- Job: the moving half of a robot's swivel end stop. It hangs under the turning turret and strikes a pawl on the base.
- Turret: ductile iron, with a blind vertical bore of 50 mm, 58 mm deep, 274 mm from the swivel axis. Its lower face is the datum.
- A polyurethane sleeve, 66 mm outside, 43 mm long, with a 49.5 mm bore, goes over the exposed end from below.
- The pawl can touch anywhere from the datum down to 45 mm below it.
- The fixed base passes 48 mm below the datum.
- The drive's peak torque is 9,800 N m. The pawl yields at about twice that.
- 1,200 a year.

Peak torque at 274 mm gives 9,800 / 0.274 = 36 kN across the dog. If all of it lands on the lower end, 45 mm below the turret, the root sees 1.6 kN m. On a 50 mm round that is 131 MPa, and about 260 MPa by the time the pawl yields. Quenched and tempered 42CrMo4 stays well below yield there, so the pawl is what bends and gets replaced.

One diameter does everything: it fills the bore and carries the sleeve. The dog is therefore a turned pin 103 mm long, 58 mm in the turret and 45 mm out, which leaves 3 mm over the base. It is ground to 50.04 mm, and that interference holds it without a screw. Both ends have a 0.5 mm chamfer to start the press fit and the sleeve.

Without a vent the dog closes the blind bore like a piston, and the trapped air resists the press and then pushes the dog down against the grip that alone holds it. So a flat 1 mm deep runs along its upper 60 mm, and lets the air out in the 2 mm between the turret and the sleeve. It is deeper than the chamfer, so it opens in the end face too. It is 14 mm wide, which takes 9% of the gripping surface. The dog is pressed in with the flat toward the swivel axis, so that a blow from either side bears on the full round.

CAD program (build123d, mm):

```python
"""Stop dog, on the Z axis and the way up it hangs.

The turret's lower face, the datum, is at Z = 255; the dog runs from Z = 210 to 313.
"""

import math
from collections import namedtuple
from build123d import *

LEAD = 0.5  # lead-in chamfer
SEAL_RAMP = 20  # degrees of the lead-in to a lip seal's track, DIN 3760
PRESS = 0.04  # interference of a pressed hub or pin
DRILL_POINT = 140


def along_z(x=0, y=0):
    return Plane((x, y, 0), (1, 0, 0), (0, 0, 1))


Z = along_z()


def polar(radius, angles):
    return [(radius * math.cos(math.radians(a)), radius * math.sin(math.radians(a))) for a in angles]


def ring(radius, count):
    """A bolt circle that leaves the first axis free for a dowel."""
    return polar(radius, [(k + 0.5) * 360 / count for k in range(count)])


def corners(u, v, *radius, about=(0, 0)):
    return [(about[0] + a * u, about[1] + b * v, *radius) for a, b in ((1, 1), (-1, 1), (-1, -1), (1, -1))]


def outline(points, plane=Z):
    """A face through corners (u, v) or rounded corners (u, v, radius)."""
    spots, ends, edges = [Vector(p[0], p[1]) for p in points], [], []
    for k, corner in enumerate(spots):
        if len(points[k]) < 3:
            ends.append([corner])
            continue
        a, b = (spots[k - 1] - corner).normalized(), (spots[(k + 1) % len(spots)] - corner).normalized()
        half, radius = math.acos(a.dot(b)) / 2, points[k][2]
        crown = corner + (a + b).normalized() * (radius / math.sin(half) - radius)
        ends.append([corner + a * (radius / math.tan(half)), crown, corner + b * (radius / math.tan(half))])
    for k, end in enumerate(ends):
        if (ends[k - 1][-1] - end[0]).length > 1e-6:
            edges.append(Edge.make_line(ends[k - 1][-1], end[0]))
        if len(end) == 3:
            edges.append(Edge.make_three_point_arc(*end))
    return plane * Face(Wire(edges))


def turn(profile, axis=Z, mode=Mode.ADD):
    """Revolves a profile of (radius, height) about an axis."""
    sketch = outline(profile, Plane(axis.origin, axis.x_dir, -axis.y_dir))
    return revolve(sketch, Axis(axis.origin, axis.z_dir), mode=mode)


def disc(d, low, high, axis=Z, mode=Mode.ADD, bore=0):
    return turn([(bore / 2, low), (d / 2, low), (d / 2, high), (bore / 2, high)], axis, mode)


def slab(points, axis, start, end, edge=0, draft=0, both=False, mode=Mode.ADD):
    """Extrudes an outline from start to end, with draft, and rounds the far edge or both."""
    way = axis.z_dir * math.copysign(1, end - start)
    sketch = outline(points, axis.offset(start))
    sketch = sketch if sketch.normal_at().dot(way) > 0 else outline(points[::-1], axis.offset(start))
    solid = extrude(sketch, abs(end - start), taper=draft, mode=Mode.PRIVATE).solid()
    if edge:
        faces = solid.faces().sort_by(Axis((0, 0, 0), way))
        solid = solid.fillet(edge, [*faces[-1].edges(), *(faces[0].edges() if both else ())])
    return add(solid, mode=mode)


def core_hole(cut):
    """Diameter and depth of the drilled hole under a tap or reamer."""
    if cut.kind == "tap":
        return round((cut.d - cut.pitch) * 20) / 20, cut.depth + 3 * cut.pitch
    return (cut.d - 0.3, cut.depth + 1) if cut.kind == "ream" else (cut.d, cut.depth)


def point_length(d):
    return d / 2 / math.tan(math.radians(DRILL_POINT / 2))


def cutter(cut):
    """The room that a cut takes away."""
    top = cut.above + 0.5
    with BuildPart() as room:
        if cut.kind == "skim":
            slab(corners(cut.d[0] / 2, cut.d[1] / 2), Z, 0, top)
        elif cut.kind in ("face", "spot"):
            disc(cut.d, 0, top)
        elif cut.kind == "groove":
            disc(cut.d, -cut.depth, top, bore=cut.inner)
        elif cut.kind == "spigot":
            r = cut.inner / 2
            turn([(r, 0), (cut.d / 2, 0), (cut.d / 2, top), (r - LEAD - 0.5, top), (r, cut.above - LEAD)])
        elif cut.kind == "seat":
            r = cut.d / 2
            turn([(0, -cut.depth), (r, -cut.depth), (r, -LEAD), (r + LEAD + 0.2, 0.2), (0, 0.2)])
        else:
            d, depth = core_hole(cut)
            mouth = [] if cut.kind == "drill" else [(d / 2, -cut.depth), (cut.d / 2, -cut.depth)]
            turn([(0, -depth - point_length(d)), (d / 2, -depth), *mouth, (cut.d / 2, top), (0, top)])
    return room.part.solid()


def machine(cuts):
    if cuts:
        add([place * tool for cut, tool in zip(cuts, map(cutter, cuts)) for place in cut.places], mode=Mode.SUBTRACT)


Round = namedtuple("Round", "start outside inside grooves reliefs ramps", defaults=((), (), (), ()))


def contour(start, steps, way, ramps=()):
    """(radius, height) along steps, outside (way 1) or inside (way -1), with every standing edge chamfered."""
    points, low = [], start
    for k, (d, high) in enumerate(steps):
        for other, z, toward in ((k - 1, low, 1), (k + 1, high, -1)):
            stands = d and (not 0 <= other < len(steps) or way * (d - steps[other][0]) > 2 * LEAD)
            if stands and z in ramps:
                points.append((d / 2, z + toward * (d - steps[other][0]) / 2 / math.tan(math.radians(SEAL_RAMP))))
            else:
                points += [(d / 2 - way * LEAD, z), (d / 2, z + toward * LEAD)][::toward] if stands else [(d / 2, z)]
        low = high
    return points


def lathe(shape):
    inside = shape.inside or [(0, shape.outside[-1][1])]
    turn(contour(shape.start, shape.outside, 1, shape.ramps) + contour(shape.start, inside, -1)[::-1])
    for d, low, high in shape.grooves:
        disc(next(step for step, to in shape.outside if to > low) + 0.2, low, high, mode=Mode.SUBTRACT, bore=d)
    for relief in shape.reliefs:
        disc(*relief, mode=Mode.SUBTRACT)


Reducer = namedtuple("Reducer", "face_d body_d flange_d spigot_d gap flange seat spigot length pilot bore "
                                "out_bolts out_screw out_dowel case_bolts case_screw ratio")
R1 = Reducer(392, 410, 472, 380, 10, 30, 65, 100, 103, 304, 137, polar(175, [30, 43, 137, 150, *range(-162, -17, 18)]), 16, polar(175, [-81]), ring(220, 16), 12, 37)
BASE_TOP = 190
BOX_TOP = 207
DOG_D = 50
DOG_LOW = BOX_TOP + 3
TURRET_LOW = BASE_TOP + R1.seat
DOG_SUNK = 58
VENT_DEEP, VENT_OUT = 1, 2  # the flat that lets air out of the blind bore: its depth, and how far it shows below the turret
STOP_DOG = Round(DOG_LOW, [(DOG_D + PRESS, TURRET_LOW + DOG_SUNK)])
shape = STOP_DOG
cuts = ()

with BuildPart() as part:
    lathe(shape)
    machine(cuts)
    # The vent flat lies on -X, toward the swivel axis
    slab(corners(VENT_DEEP, 10, about=(-(DOG_D + PRESS) / 2, 0)), Z, TURRET_LOW - VENT_OUT, TURRET_LOW + DOG_SUNK + 1, mode=Mode.SUBTRACT)

result = part.part
```
